Cables cross from a robot's turret to its shoulder in a cast duct, and this part closes the duct's open side against dust. In the duct's face, x counts from the turret's axis and z from the robot's foot. The rim runs through (−20, 318), (196, 505), (216, 570), (180, 630), (110, 632) and on toward (−165, 425); left of x = −55 the turret itself closes it, but only up to z = 425. The duct has M6 threads at (−36, 332), (75, 416), (184, 512), (172, 617), (114, 618) and (−36, 505). The part also carries a steel cable sleeve, 68 mm outside, at (150, 565). Screw heads on the swinging arm pass 11.6 mm from the duct's face. It bears no other load. The shop stocks sheet in inch gauges; 40 are needed a year.

Nothing loads this lid but the sleeve and the cables in it, so flat sheet is enough. I take 3.04 mm S235, a stock gauge, and laser cut it. Steel lets the sleeve be welded in, and its hole is 68.3 so that it slips through first.

Thickness matters on the arm's side. With 3.04 of sheet and 3.3 of button head, 11.6 − 6.3 = 5.3 mm stays free to the passing screw heads. Cap heads 6 mm high would leave only 2.6.

The outline follows the rim a few millimetres inside it, with 8 mm corners. At the turret it stays 3 mm clear, up along x = −52 and left along z = 428 to a sharp tip at x = −155. A lid that simply ended at x = −50 would leave a triangle 105 mm wide and 79 mm high open to dust above the turret's edge at z = 425, and a 5 mm slit below it. The tip and the lower corner at the turret are rounded by only 1 mm, as 8 would take 17 mm off the tip. The joint that is left to the turret, 3 mm wide and 4 at the turret's rounded corner, is filled with sealant once the duct is on; this also holds the tip, which lies 140 mm from the nearest screw. Six 6.6 mm holes match the threads. The lid is painted after the sleeve is welded in.

The model, in CadQuery:

```python
"""Duct lid. Its x and y are the duct face's x and z; it lies on the duct at z = 0, and +z points to the arm."""

import cadquery as cq

J2_OUT, J2_UP = 150, 565
LID_T = 3.04
CLEARANCES = {3: 3.4, 4: 4.5, 5: 5.5, 6: 6.6, 8: 9, 10: 11, 12: 13.5, 16: 17.5, 20: 24}
DUCT_LID_OUTLINE = [(-52, 322), (-22, 322), (192, 507), (212, 570), (178, 626), (111, 628), (-155, 428), (-52, 428)]
TURRET_CORNERS = [(-52, 322), (-155, 428)]  # they end at the turret, and are nearly sharp so that the sealed joint there stays narrow
DUCT_LID_POINTS = [(-36, 332), (75, 416), (184, 512), (172, 617), (114, 618), (-36, 505)]
DUCT_SLEEVE = (68, 58, 76)  # outside, bore, collar


def at_turret(edge):
    centre = edge.Center()
    return (round(centre.x), round(centre.y)) in TURRET_CORNERS


J2_AT = (J2_OUT, J2_UP)

plate = cq.Workplane("XY").polyline(DUCT_LID_OUTLINE).close().extrude(LID_T)
plate = plate.edges("|Z").filter(lambda e: not at_turret(e)).fillet(8)
plate = plate.edges("|Z").filter(at_turret).fillet(1)

result = (
    plate.faces(">Z")
    .workplane(origin=(0, 0, LID_T))
    .pushPoints(DUCT_LID_POINTS)
    .hole(CLEARANCES[6])
    .pushPoints([J2_AT])
    .hole(DUCT_SLEEVE[0] + 0.3)
)
```
